On a pallet truck's fork frame, two lifting horns stand against the front of a cross beam and try to twist it. A part is wanted that leads their push into the beam's top. Datum: the truck's middle line and the beam's front face, y rearward.

- Beam: 70 mm deep and 70 mm high, flat on top, with its corners rounded to 8 mm.
- Horns: outer faces 50 mm each side of the middle. At the level of the beam's top they run forward from y = 0 past y = -80. A sloping tie between them ends at y = 0.
- Twist: about 0.94 kN m from each horn.
- Fork covers: edges 135 mm from the middle, tops 5 mm above the beam; the part may not stand higher.
- The truck's body is at y = -105; keep 25 mm free for fingers.
- A 4 mm lead runs fore and aft at x = 78, y = -40. Its clip takes an M5 screw 11 mm further out.
- Yearly need: 100.

The horns must be held along their sides, not only where they touch the beam, so the plate is a U lying flat. Its back covers the beam's 70 mm top. Two arms run 80 mm forward beside the horns and end at the finger gap. The slot is 100.4 mm wide, 0.2 mm of play a side, and is welded to the horns and their tie all round. The plate is welded to the beam too, in the groove that the beam's round front corner leaves under each arm; beside the fork covers there is no room for a weld.

Both horns together twist with 1.88 kN m. Over the beam's 70 mm height that is about 27 kN in the top. The arms are 84 mm wide each, and at 5 mm thickness they see 32 MPa on average. The push enters at their inner edges, 42 mm off their middle, and this bending can add 96 MPa. That makes 128 MPa at the slot's inner corners, where S355 yields at 355 MPa. Five millimetres also brings the plate level with the fork covers. Its edges, 134 mm from the middle, leave a 1 mm seam.

It is laser cut from S355. One M5 thread at x = 89 takes the cable clip. The slot's inner corners stay square to fit horns and tie.

The part in build123d (millimetres):

```python
"""Bridge plate. Welded to the beam, and to the horns and their tie all round its slot, it leads their push into the beam's top.

y runs from the truck's front, so that the beam's front face lies at y = 410; z = 0 is the beam's top.
"""

from build123d import *

BODY_L = 305
CHEEK_T = 10
INNER_CHEEK_X = 40
FORK_X = 233
FORK_W = 220
FORK_START = BODY_L + 25  # a finger's room between fork and body
COVER_T = 5
COVER_R = 6
BEAM_Y = 410
BEAM_W = 70
BRIDGE_CLIP_AT = (78, 370)
CLIP_REACH = {4: 11, 9: 13}
LINK_T = 15
BRIDGE_HALF = FORK_X - FORK_W / 2 + COVER_T + COVER_R
HORN_X = INNER_CHEEK_X + CHEEK_T - LINK_T


def both_halves(points):
    return [(-x, *rest) for x, *rest in reversed(points)] + list(points)


def plate_outline(points, r=4):
    """A polygon with rounded corners; a third number gives one corner a radius of its own."""
    with BuildSketch() as outline:
        Polygon(*[p[:2] for p in points], align=None)
        for p in points:
            if radius := p[2] if len(p) > 2 else r:
                fillet(outline.vertices().sort_by_distance((*p[:2], 0))[0], radius)
    return outline.sketch


slot = HORN_X + LINK_T + 0.2
with BuildPart() as bridge:
    with BuildSketch():
        add(plate_outline(both_halves([(slot, BEAM_Y, 0), (slot, FORK_START), (BRIDGE_HALF, FORK_START), (BRIDGE_HALF, BEAM_Y + BEAM_W)]), 3))
        with Locations((BRIDGE_CLIP_AT[0] + CLIP_REACH[4], BRIDGE_CLIP_AT[1])):
            Circle(5 / 2, mode=Mode.SUBTRACT)
    extrude(amount=COVER_T)

result = bridge.part
```
